Blood for an analyser stands in a 2 mL microtube with a body 10.8 mm across, hanging by a collar 13 mm across and 1 mm thick. Design the socket that holds it upright on a 6 mm plastic plate, in a reamed 13.0 mm through hole whose upper mouth is chamfered to 13.8 mm. The collar should stand at least 10 mm above the plate, where gloved fingers can grip it, and the tube's lower end hangs free below. A hand may press down on it with 50 N. It must stay in the plate when the tube is pulled out, yet go in without tools or loose parts; ten a year.

A round socket that snaps into a hole is a lathe job. Acetal turns cleanly, is springy enough for the snap and doesn't mind wet samples.

The bore is 11 mm, 0.2 mm over the tube's body. The outside is 15 mm and stands 13 mm above the plate, so the collar can be gripped. Both edges at the mouth have 0.4 mm chamfers; the inner one guides the tube in.

Below the shoulder, a 12.95 mm spigot fits the reamed hole. Under the plate it swells to a bead of 13.6 mm, which catches 0.3 mm all round; a taper below leads it in. The wall there is only about 1 mm thick, but as a closed ring it would have to shrink by 0.6 / 13.6 = 4.4% all round to pass the hole. That would take some 250 N, more than a thumb can give. So two crossing saw cuts, 1 mm wide, part the spigot into four fingers, from the lower end up to the shoulder. They bend in by 0.3 mm each, and the cup goes in at 50 to 60 N. While the tube is being pulled out, its body stands only 0.1 mm inside the fingers and keeps them from letting go.

The catch lies 6.3 mm below the shoulder, which leaves 0.3 mm under the plate. With the catch at 6.05 mm, a plate only 0.1 mm too thick would keep the bead in the hole, where nothing but friction holds the cup.

Pressing with 50 N loads the shoulder, not the snap. Outside the hole's chamfer it bears on π × (7.5² − 6.9²) = 27 mm², so the pressure is 1.8 MPa.

The part in build123d (millimetres):

```python
"""Sample cup."""

from build123d import *

LEAD_IN = 0.4
RUNNING = 0.05  # taken off a shaft that slides or turns in a reamed hole
STATION_T = 6
CUP_D = 15
CUP_H = 13
CUP_BORE = 11
CUP_SPIGOT = 13
CUP_BEAD, CUP_NOSE = 0.3, 1.95  # snaps under the plate
CUP_PLAY = 0.3  # between plate and catch, for the scatter of plate and spigot
CUP_SLOT = 1  # two saw cuts part the spigot into four fingers, which bend in to pass the hole


def half_section(*points):
    """The outline of a turned piece, as radius and height."""
    with BuildSketch(Plane.XZ) as section:
        Polygon(*points, align=None)
    return section.sketch


bore, seat, outside = CUP_BORE / 2, (CUP_SPIGOT - RUNNING) / 2, CUP_D / 2
bead, catch, end = CUP_SPIGOT / 2 + CUP_BEAD, -STATION_T - CUP_PLAY, -STATION_T - CUP_NOSE
with BuildPart() as cup:
    revolve(half_section((bore, end), (seat - 0.2, end), (bead, end + 1.2), (bead, catch), (seat, catch), (seat, 0), (outside, 0),
                         (outside, CUP_H - LEAD_IN), (outside - LEAD_IN, CUP_H), (bore + LEAD_IN, CUP_H), (bore, CUP_H - LEAD_IN)), Axis.Z)
    for length, width in ((2 * CUP_D, CUP_SLOT), (CUP_SLOT, 2 * CUP_D)):  # saw cuts, up to the shoulder
        Box(length, width, -2 * end, align=(Align.CENTER, Align.CENTER, Align.MAX), mode=Mode.SUBTRACT)

result = cup.part
```
